A servomotor reaches through a window in the side of a cast robot arm and drives a belt that runs up along the outside; this part holds the motor and lets it slide 1.5 mm up or down to tension the belt. From the motor's axis on the arm's face, the window spans −32 to 38.5 mm across and −36 to 32 mm in height, the belt runs upward within 18 mm of the axis and starts 7.5 mm off the face, and a cover boss of 14 mm diameter stands 52 mm below. The motor has a 50 mm pilot 2.5 mm high and a 6 mm flange with four M5 screws on a 70 mm circle, put in from the motor's side. The belt pulls the motor with up to 300 N; 400 a year.

A flat plate across the window is enough. I cut it by laser from 5 mm 5052 aluminium, which stays 2.5 mm under the belt and gives the M5 motor screws a full diameter of thread. A 50.4 mm hole clears the pilot.

The plate is 66 mm wide and 98 mm high, so it rests on the arm above and below the window. Four ears carry slots, 5 mm wide for M4 screws, at 24.5 mm to either side and 41 mm above and below the axis. Each screw needs a 9 mm washer, as its 7 mm head alone would sink into the slot's edges. They allow the 1.5 mm each way. At 2.5 kN a screw and a friction of 0.15, they hold 1.5 kN against the belt's 300 N.

Between the ears the edge steps back to 38 mm. A straight edge at 49 mm would run into the cover's boss, which begins 45 mm below the axis.

The model, in FreeCAD:

```python
"""J3 motor plate.

The origin lies on the arm's shoulder axis, with x forward and z up the arm. The motor's axis is at x = -7.6, z = 161.1;
the arm's face is at y = -66, and the belt runs on the -Y side of the plate.
"""

import math
import FreeCAD as App
import Part
from FreeCAD import Vector

ARM_LENGTH = 380


def ring(diameter, count, start=0, at=(0, 0)):
    angles = [math.radians(start + 360 * k / count) for k in range(count)]
    return tuple((at[0] + diameter / 2 * math.cos(a), at[1] + diameter / 2 * math.sin(a)) for a in angles)


def mirrored(*half):
    """Points or corners, followed by their mirror images in the first axis."""
    return (*half, *((p[0], -p[1], *p[2:]) for p in half[::-1]))


def slab(edges, thick):
    """Extrudes a closed outline toward -Y."""
    return Part.Face(Part.Wire(edges)).extrude(Vector(0, -thick, 0))


def slot(at, width, level, b):
    """The outline of a round-ended slot that lets a screw move by b to each side."""
    x, z = at
    r = width / 2
    low_left, low_right = Vector(x - r, level, z - b), Vector(x + r, level, z - b)
    top_left, top_right = Vector(x - r, level, z + b), Vector(x + r, level, z + b)
    return [
        Part.LineSegment(low_right, top_right).toShape(),
        Part.Arc(top_right, Vector(x, level, z + b + r), top_left).toShape(),
        Part.LineSegment(top_left, low_left).toShape(),
        Part.Arc(low_left, Vector(x, level, z - b - r), low_right).toShape(),
    ]


def outline(corners, level):
    """The edges of a closed outline with a rounding at each corner (x, z, radius)."""
    points = [Vector(x, level, z) for x, z, r in corners]
    arcs = []
    for i, point in enumerate(points):
        radius = corners[i][2]
        back = (points[i - 1] - point).normalize()
        ahead = (points[(i + 1) % len(points)] - point).normalize()
        half = back.getAngle(ahead) / 2
        leg = radius / math.tan(half)
        middle = (back + ahead).normalize() * (radius / math.sin(half) - radius)
        arcs.append((point + back * leg, point + middle, point + ahead * leg))
    edges = []
    for arc, following in zip(arcs, arcs[1:] + arcs[:1]):
        edges.append(Part.Arc(*arc).toShape())
        edges.append(Part.LineSegment(arc[2], following[0]).toShape())
    return edges


def bore(diameter, level, depth, at):
    """A round cutter that runs from a level toward -Y."""
    return Part.makeCylinder(diameter / 2, depth, Vector(at[0], level, at[1]), Vector(0, -1, 0))


SERVO_400_PILOT = 50
SERVO_400_CIRCLE = 70
BELT_PITCH = 3


def pitch_radius(teeth):
    return teeth * BELT_PITCH / math.tau


def belt_centres(small, large, teeth):
    free = (teeth - (small + large) / 2) * BELT_PITCH
    return (free + math.sqrt(free ** 2 - 8 * (pitch_radius(large) - pitch_radius(small)) ** 2)) / 4


J3_BELT = (36, 36, 182)  # teeth of motor pulley, driven pulley and belt
J3_SLANT = 2
J3_MOTOR = (-belt_centres(*J3_BELT) * math.sin(math.radians(J3_SLANT)), ARM_LENGTH - belt_centres(*J3_BELT) * math.cos(math.radians(J3_SLANT)))
BELT_FACE = -66
J3_PLATE_THICK = 5
J3_PLATE_BOLTS = tuple((J3_MOTOR[0] + x, J3_MOTOR[1] + z) for x, z in mirrored((24.5, 41), (-24.5, 41)))
J3_MOTOR_BOLTS = ring(SERVO_400_CIRCLE, 4, 45, J3_MOTOR)
J3_MOTOR_BOLT_SIZE = 5
TENSION = 1.5
J3_PLATE = tuple((J3_MOTOR[0] + x, J3_MOTOR[1] + z, r) for x, z, r in
                 mirrored((33, 31, 4), (31.5, 49, 6), (17.5, 49, 3), (13.5, 38, 3), (-13.5, 38, 3), (-17.5, 49, 3), (-31.5, 49, 6), (-33, 31, 4)))

plate = slab(outline(J3_PLATE, BELT_FACE), J3_PLATE_THICK)
pilot = bore(SERVO_400_PILOT + 0.4, BELT_FACE, J3_PLATE_THICK, J3_MOTOR)
slots = [slab(slot(p, J3_PLATE_THICK, BELT_FACE, TENSION), J3_PLATE_THICK) for p in J3_PLATE_BOLTS]
tapped = [bore(J3_MOTOR_BOLT_SIZE, BELT_FACE, J3_PLATE_THICK, p) for p in J3_MOTOR_BOLTS]

result = plate.cut([pilot, *slots, *tapped])
Part.show(result)
```
